This block links a syringe, three valves and the sample tube; staff should see bubbles in it. A plate with the valves' ports covers its rear face. From the middle valve's centre port on that face, seen from the front, x right and z up:

- Supplies at (-21.5, 6) and (21.5, 6) lead to ports (-11, 0) and (11, 0).
- Ports (-11, 4.5), (0, 4.5) and (11, 4.5) are joined.
- Port (0, 0) leads to the syringe: vertical, 5 mm in front of the face, 1/4-28 nose 6 mm long, entering at z -14.5 and sealing on its end.
- Port (0, -4.5) leads past a 3 mm sensor face at (21.5, -7) to a 1/4-28 tube fitting in front, with no dead end.
- M3 screws pass at (-22.5, -8.5) and (29, -3); 3 mm dowels at (-24, -2.5) and (31, 7) enter 3 mm.

The recess around it ends at x -29 and z 15, with a 10 mm corner. 8 bar; alcohol, diluted bleach. 300 a year.

Drilled passages would need cross holes and plugs, and each plug is a dead end. Here the channels are milled open into the rear face, 1.5 mm wide and 1 mm deep, and the plate closes them. Clear copolyester can be polished and heat-bonded to a plate of its own kind, without glue in the liquid.

At 8 bar about 140 mm² of channel pushes the plate off with about 110 N. Some 1,700 mm² of bond carries that at under 0.1 MPa; the joint is still to be pressure tested.

The block is 64 x 29 x 12 mm. That thickness leaves 3.8 mm in front of the syringe's thread and 1.8 behind it. Two passages are drilled: the tube's straight through, the syringe's from below and from the rear, meeting inside. The channel to the tube runs out to the sensor and back to a port at (7, -6), so all liquid sweeps the sensor. One corner has a 10 mm radius to fit the recess.

CAD program (build123d, mm):

```python
"""Manifold body. Channels in its back face link the valves; all that goes to the sample tube sweeps the pressure sensor's face. 1/4-28 flat-bottom ports take the syringe and the sample tube."""

from build123d import *

CORE = {2: 1.6, 2.5: 2.05, 3: 2.5, 4: 3.3, 5: 4.2, 6.35: 5.5}
CLEAR = {2: 2.4, 3: 3.4, 4: 4.5, 5: 5.5}
UP = (0, 0, 1)
FORE = (0, -1, 0)
AFT = (0, 1, 0)
SIDES = (-1, 1)
SLIP = 0.05  # play of the dowels in their holes
DOWEL_D = 3
BAY_WALL = 122
BAY_R = 10
SYRINGE = (109, 110)
MANIFOLD_X = (-28, 36)
MANIFOLD_H = 29
MANIFOLD_T = 12
VALVE_PLATE_T = 7
MANIFOLD_Y = BAY_WALL - VALVE_PLATE_T
MANIFOLD_SCREWS = [(-22.5, -8.5), (29, -3)]
MANIFOLD_DOWELS = [(-24, -2.5), (31, 7)]
GAUGE = (21.5, -7)
GAUGE_NOSE = 3
VALVES = (-11, 0, 11)
PORT_PITCH = 4.5
BARBS = [(s * 21.5, 6) for s in SIDES]
STYLUS_PORT, PORT_DEPTH, PORT_THREAD, PASSAGE, CHANNEL_DEPTH = (7, -6), 6, 4.5, 1.5, 1
CHANNELS = [((VALVES[0], PORT_PITCH), (VALVES[2], PORT_PITCH)), ((VALVES[0], 0), BARBS[0]), ((VALVES[2], 0), BARBS[1]),
            ((0, -PORT_PITCH), (3, -3), (GAUGE[0], -3), GAUGE, STYLUS_PORT)]


def outline(corners, plane=Plane.XY):
    """Polygon through (u, v), (u, v, radius) or (u, v, 0, chamfer)."""
    with BuildSketch(plane) as sketch:
        Polygon(*(c[:2] for c in corners), align=None)
        for u, v, *edge in corners:
            if any(edge):
                corner = sketch.sketch_local.vertices().sort_by_distance((u, v, 0))[0]
                fillet(corner, edge[0]) if edge[0] else chamfer(corner, edge[1])
    face = sketch.sketch.face()
    return face if face.normal_at().dot(plane.z_dir) > 0 else -face


def facing(at, way):
    """A place whose z points along way."""
    return Location(Plane(at, z_dir=way))


def drill(points, way, d, depth):
    """Holes that start at the points and run along way."""
    with Locations(*(facing(p, way) for p in points)):
        Cylinder(d / 2, depth, align=(Align.CENTER, Align.CENTER, Align.MIN), mode=Mode.SUBTRACT)


def at_y(y):
    """Sketch plane seen from the front: u is x, v is z, and it extrudes toward the front."""
    return Plane.XZ.offset(-y)


def on_y(points, y, centre=(0, 0)):
    return [(centre[0] + x, y, centre[1] + z) for x, z in points]


def manifold_outline(y):
    (left, right), h = MANIFOLD_X, MANIFOLD_H / 2
    return outline([(left, -h, 1), (right, -h, 1), (right, h, 0, 2), (left, h, BAY_R)], at_y(y))


axis, low = SYRINGE[1] - MANIFOLD_Y, -MANIFOLD_H / 2
with BuildPart() as body:
    extrude(manifold_outline(0), MANIFOLD_T)
    with BuildSketch(at_y(0)):
        for a, b in (pair for channel in CHANNELS for pair in zip(channel, channel[1:])):
            SlotCenterPoint(((a[0] + b[0]) / 2, (a[1] + b[1]) / 2), b, PASSAGE)
        with Locations(GAUGE):
            Circle(GAUGE_NOSE / 2)
    extrude(amount=CHANNEL_DEPTH, mode=Mode.SUBTRACT)
    drill(on_y(MANIFOLD_SCREWS, 0), FORE, CLEAR[3], MANIFOLD_T)
    drill(on_y(MANIFOLD_DOWELS, 0), FORE, DOWEL_D + SLIP, 5)
    drill(on_y([STYLUS_PORT], 0), FORE, PASSAGE, MANIFOLD_T)
    drill([(0, 0, 0)], FORE, PASSAGE, 0.75 - axis)
    drill([(0, axis, low)], UP, PASSAGE, 0.75 - low)
    for mouth, way in (((0, axis, low), UP), ((STYLUS_PORT[0], -MANIFOLD_T, STYLUS_PORT[1]), AFT)):
        drill([mouth], way, CORE[6.35], PORT_DEPTH)
        drill([mouth], way, 6.35, PORT_THREAD)

result = body.part
```
